This is the middle of the rod that holds a robot's wrist level.

- It joins two aluminium bearing eyes by welding. Their pins are 1,350 mm apart, and their ends, 74 × 50 mm, stand 130 mm from the pins. The 74 mm side lies across the pins; its corners are rounded by 6 mm, so 62 mm of it is flat.
- The weld needs a flat ledge of about 5 mm along the two long sides.
- Load: the payload tilts the wrist with up to 550 Nm, and the rod's shortest lever is 121 mm, so it pulls with 4.5 kN. A hard stop may double that, in either direction.
- Stretch tilts the sacks: keep it under 0.3 mm at 4.5 kN.
- The rod rides at the far end of the arm, so weight counts.
- 400 a year.

Stock extruded tube in 6061-T6, sawn square to 1,090 mm, needs no further work. It welds to the eyes without a change of alloy.

The section is 60 × 40 mm with a 3 mm wall. Along the long sides that leaves 5 mm for the weld; at the short ones it runs from 1 mm of flat onto the rounding. Its 520 mm² bear 9 kN with 17 N/mm², low enough even where welding has softened the metal.

Stiffness asks for more than strength does. At 4.5 kN the tube stretches by 4,500 × 1,090 / (520 × 69,000) = 0.14 mm, half of what is allowed. Pushed instead of pulled, a 1,350 mm rod of this section buckles sideways at about 47 kN, five times the hard stop. It weighs 1.5 kg.

CAD program (OpenSCAD, mm):

```openscad
// Front rod tube.

$fn = 96;

FOREARM_L = 1350;
EYE_NECK = 130;
FRONT_TUBE = [60, 40, 3, 10];  // width, height, wall, corner

eps = 1;

module pad(length, width, corner) {
    offset(r = corner)
        square([length - 2 * corner, width - 2 * corner], center = true);
}

module box_section(w, h, wall, corner) {
    difference() {
        pad(w, h, corner);
        pad(w - 2 * wall, h - 2 * wall, corner - wall);
    }
}

module tube() {
    rotate([90, 0, 90])
        linear_extrude(FOREARM_L - 2 * EYE_NECK)
            box_section(FRONT_TUBE[0], FRONT_TUBE[1], FRONT_TUBE[2], FRONT_TUBE[3]);
}

tube();
```
